This part ties a powered elbow brace to the wearer's upper arm. Heights are from the elbow axis; x runs to the back of the arm and y outward, from the arm's axis.

- Padded arm: 101 mm across from height 51 to 108; 115 mm across, centred 6 mm further back, from 143 to 187. It enters from the front.
- The drive's bar runs up at x = 47 with its inner face at y = 41. It is 20 mm wide from height 64 to 93; below, its rear flank slants backward, and above, it narrows to its end at 118.5. Three M4 screws at heights 69, 88 and 107 hold it, in slots that let the shell slide 5 mm up or down to suit the wearer. It brings 10 Nm about y.
- The drive's link ends under the shell: a round end of 19 mm radius about x = 58, height 32, from y = 28 to 63.
- Two straps, 38 mm wide, start at heights 62 and 144. Each is fixed at one end; its free end, 3 mm thick and 44 mm wide with its tab, must pull through and fold back.
- A control box sits at x = 56, on M3 screws at (y, height) (-11, 94) and (9, 101).
- A cable grommet needs a 10 × 4 mm slot in a 2 mm wall at x = 62.5, y = 4 to 6, height 66.
- Indoors, light to wear; 30 a year.

The arm enters from the front, so the shell is a gutter that wraps 67° to each side of the back. At 30 a year a mould doesn't pay; it is printed upright in PETG, with walls of 2.4 mm.

The straps' middles are 82 mm apart, so 10 Nm loads the shell with 122 N at each, in opposite directions. That bends the step between the two diameters across the printed layers, their weak direction. A belt under the step is therefore 5.8 mm thick at the back and 3.4 mm at the edges. I estimate 14 MPa there, where PETG takes about 17; this is to be tested.

The bar lies in a channel 20.6 mm wide with 3 mm lips, which guide it as it slides. They can't take its torque alone: they touch its full width over only 23 mm, so 10 Nm presses on each with 10 / (2/3 × 0.023) = 652 N over half that length. That bends a lip at 652 × 1.5 / (11.5 × 3² / 6) = 57 MPa on average, and PETG yields at about 45. The screws must hold the torque. The outer two are 38 mm apart and bear 10 / 0.038 = 263 N each, across their slots. By grip alone, at a friction of 0.2, that takes a pull of 1.3 kN, or about 1.1 Nm on each screw, and such a grip fades as PETG creeps. The bar then turns until the slots' sides, 0.25 mm off, meet the screws. Pushed at the bar's middle, their inserts press on the PETG with 263 / (5.6 × 8) × (1 + 6 × 7 / 8) = 37 MPa at the mouth, which it bears. Lips only 0.1 mm off would meet the bar first and could bend, so they stand 0.3 mm off.

Both lips start at height 70. From 68, the rear one would meet the bar's slanting flank and stop the shell 0.5 mm short of its lowest setting.
 Holes for heat-set inserts take the M4 and M3 screws. Each strap folds round a keeper with a window 45.2 mm high and a 3.6 mm gap, which passes the end with its tab on. Four windows behind the pads save weight.

The model, in FreeCAD:

```python
"""Arm shell."""

import math
import FreeCAD as App
import Part
from FreeCAD import Vector

WALL = 2
HEAT_SET = {3: (4, 4), 4: (5.6, 8)}  # inserts for PETG: hole and length
CHANNEL_PLAY = 0.3  # to each side of the bar, whose slots meet their screws first
ARM_CENTRE = (-21, -85)  # the arm's axis in the drive's own coordinates, in which BAR_X and LINK_PLATE_Z are given too: 21 behind the elbow axis, and 85 inward of the drive's zero plane
LOWER_R, UPPER_R, UPPER_SHIFT = 53, 60, 6
SHELL_WALL, SHELL_WRAP, STEP_WALL, STEP_BLEND = 2.4, 67, 3.5, 6
SHELL_LEVELS, RIB_FROM = (51, 124, 137, 187), 58
BELT_Z, BELT_INSIDE, BELT_OUTSIDE = (108, 114), (-SHELL_WALL, -3), (1, 2.8)  # a belt under the step: where it starts and is full, and its faces from the lower radius, at the edges and at the back
SHELL_WINDOWS = [(-36, 67, 26, 28), (-33, 149, 32, 28), (0, 149, 22, 28), (30, 149, 28, 28)]  # middle angle, lower edge, width, height
WEBBING = 38
STRAP_T = 1.5
KEEPER_ANGLE = 59
KEEPER_WRAP = 6
KEEPER_R = (2.3, 1.1)
KEEPER_POST = 3.6
FOLD_FLAT = 18
KEEPER_GAP, KEEPER_PLAY = 3.6, 0.6  # a strap's end passes under its keeper with the flap on
LOWER_STRAP_Z, UPPER_STRAP_Z, FLAP_DROP = 62, 144, 6
BAR_X, BAR_W, RIB_TOP, RIB_FOOT, CHANNEL_LIP, CHANNEL_FROM = -68, 20, 114, 12, 3, 70  # the bar slides in a channel on the shell, whose lips stay above its slanting flank
RIB_WAIST = (52, 30)  # the flank of the channel's rib is hollowed to here
BAR_SCREWS_Z = (69, 88, 107)
ARM_BAR_T = 6
RELIEF_AT = (62.5, 4, 66)
RELIEF_SLOT = (10, 4)
BOX_AT = (56, -19, 102)
BOX_SCREWS = [(8, -8), (28, -1)]
LINK_PLATE_Z = (-38, -34)


def polar(r, angle, centre=(0, 0)):
    return centre[0] + r * math.cos(math.radians(angle)), centre[1] + r * math.sin(math.radians(angle))


def heading(a, b):
    return math.degrees(math.atan2(b[1] - a[1], b[0] - a[0]))


def strap_fold(r):
    """The keeper's nose."""
    return polar(math.hypot(r + STRAP_T + KEEPER_R[0], FOLD_FLAT), KEEPER_ANGLE)


BAR_SEAT = LINK_PLATE_Z[0] - ARM_BAR_T
ACROSS = App.Placement(Vector(0, 0, 0), App.Rotation(Vector(1, 0, 0), 90))  # a side view: its heights run along -y


def line(a, b):
    return Part.makeLine(Vector(a[0], a[1], 0), Vector(b[0], b[1], 0))


def arc(a, b, c):
    return Part.Arc(*(Vector(p[0], p[1], 0) for p in (a, b, c))).toShape()


def strip(a, ra, b, rb):
    """Two circles joined by their outer tangents."""
    along, lean = heading(a, b), math.degrees(math.acos((ra - rb) / math.dist(a, b)))
    return Part.Wire([
        arc(polar(ra, along + lean, a), polar(ra, along + 180, a), polar(ra, along - lean, a)),
        line(polar(ra, along - lean, a), polar(rb, along - lean, b)),
        arc(polar(rb, along - lean, b), polar(rb, along, b), polar(rb, along + lean, b)),
        line(polar(rb, along + lean, b), polar(ra, along + lean, a)),
    ])


def band(inner, outer):
    """Two arcs, each given by three points, with their ends joined."""
    return Part.Wire([arc(*inner), line(inner[2], outer[2]), arc(*outer), line(outer[0], inner[0])])


def sector(inner, outer, start, end, centre=(0, 0)):
    return band(*([polar(r, a, centre) for a in (start, (start + end) / 2, end)] for r in (inner, outer)))


def rectangle(x, y, corner):
    """A rectangle with rounded corners."""
    centres = [(x[1] - corner, y[1] - corner), (x[0] + corner, y[1] - corner), (x[0] + corner, y[0] + corner), (x[1] - corner, y[0] + corner)]
    edges = []
    for i, centre in enumerate(centres):
        a = 90 * i
        edges.append(arc(polar(corner, a, centre), polar(corner, a + 45, centre), polar(corner, a + 90, centre)))
        edges.append(line(polar(corner, a + 90, centre), polar(corner, a + 90, centres[(i + 1) % 4])))
    return Part.Wire(edges)


def slab(outline, low, high, plane=App.Placement()):
    """Extrudes an outline between two heights over a plane."""
    solid = Part.Face(outline).extrude(Vector(0, 0, high - low))
    return solid.transformed((plane * App.Placement(Vector(0, 0, low), App.Rotation())).toMatrix())


def shell_belt():
    """Thickest at the back, where the elbow's torque bends the step across its layers."""
    return band(*([polar(LOWER_R + edge, -SHELL_WRAP), (LOWER_R + back, 0), polar(LOWER_R + edge, SHELL_WRAP)] for edge, back in (BELT_INSIDE, BELT_OUTSIDE)))


bottom, knee, step, top = SHELL_LEVELS
lower, belt = sector(LOWER_R - SHELL_WALL, LOWER_R, -SHELL_WRAP, SHELL_WRAP), shell_belt()
upper, thick_upper = (sector(UPPER_R - wall, UPPER_R, -SHELL_WRAP, SHELL_WRAP, (UPPER_SHIFT, 0)) for wall in (SHELL_WALL, STEP_WALL))
seat, middle, half = BAR_SEAT - ARM_CENTRE[1], ARM_CENTRE[0] - BAR_X, BAR_W / 2 + CHANNEL_PLAY
near, far = middle - half - CHANNEL_LIP, middle + half + CHANNEL_LIP

rib = [(near, RIB_FOOT), (LOWER_R - WALL, RIB_FOOT), RIB_WAIST, (far, seat - 4), (far, seat), (near, seat)]
shell = slab(Part.makePolygon([Vector(x, y, 0) for x, y in rib + rib[:1]]), RIB_FROM, RIB_TOP)
for x in (near, middle + half):
    shell = shell.fuse(Part.makeBox(CHANNEL_LIP, CHANNEL_LIP, RIB_TOP - CHANNEL_FROM, Vector(x, seat, CHANNEL_FROM)))
shell = shell.fuse(Part.makeBox(BOX_AT[0] - near, -2 * BOX_AT[1], 32, Vector(near, BOX_AT[1], BOX_AT[2] - 16)))  # the control box's seat
shell = shell.cut(Part.makeCylinder(LOWER_R - SHELL_WALL / 2, knee - bottom, Vector(0, 0, bottom)))

wall = slab(lower, bottom, BELT_Z[0])
wall = wall.cut(Part.makeBox(LOWER_R + WALL, LOWER_R + seat - 4, RIB_FROM - bottom, Vector(0, -LOWER_R, bottom)))
sections = [(lower, BELT_Z[0]), (belt, BELT_Z[1]), (belt, knee), (thick_upper, step), (upper, step + STEP_BLEND)]
blend = Part.makeLoft([outline.translated(Vector(0, 0, z)) for outline, z in sections], True, True)
shell = shell.fuse(wall).fuse(blend).fuse(slab(upper, step + STEP_BLEND, top))

for r, shift, z in ((LOWER_R, 0, LOWER_STRAP_Z), (UPPER_R, UPPER_SHIFT, UPPER_STRAP_Z)):
    nose, tail = KEEPER_R
    window = (z - FLAP_DROP - KEEPER_PLAY, z + WEBBING + KEEPER_PLAY)
    keeper = strip(strap_fold(r), nose - 0.1, polar(r + KEEPER_GAP + tail, KEEPER_ANGLE + KEEPER_WRAP), tail)
    post = sector(r - SHELL_WALL + 0.1, math.hypot(*strap_fold(r)) + nose + 0.2, KEEPER_ANGLE - 3, SHELL_WRAP)
    shell = shell.fuse(slab(keeper, *window).translated(Vector(shift, 0, 0)))
    for low in (window[0] - KEEPER_POST, window[1]):
        shell = shell.fuse(slab(post, low, low + KEEPER_POST).translated(Vector(shift, 0, 0)))
shell = shell.removeSplitter()

for angle, low, width, height in SHELL_WINDOWS:
    outward = App.Placement(Vector(0, 0, 0), App.Rotation(Vector(0, 0, 1), angle + 90)) * ACROSS
    shell = shell.cut(slab(rectangle((-width / 2, width / 2), (low, low + height), 5), 0, 2 * UPPER_R, outward))

x, y, z = RELIEF_AT
length, width = RELIEF_SLOT
shell = shell.fuse(slab(rectangle((LOWER_R - WALL, x + 8), (z - 6, z + 6), 1.5), -y - WALL, -y, ACROSS))
shell = shell.cut(slab(rectangle((x - length / 2, x + length / 2), (z - width / 2, z + width / 2), 1.5), -y - WALL, -y, ACROSS))

hole, length = HEAT_SET[4]
for z in BAR_SCREWS_Z:
    shell = shell.cut(Part.makeCylinder(hole / 2, length + 2.5, Vector(middle, seat, z), Vector(0, -1, 0)))
for x, y in BOX_SCREWS:
    shell = shell.cut(Part.makeCylinder(HEAT_SET[3][0] / 2, BOX_AT[0] - near, Vector(near, BOX_AT[1] + x, BOX_AT[2] + y), Vector(1, 0, 0)))

result = shell
Part.show(result)
```
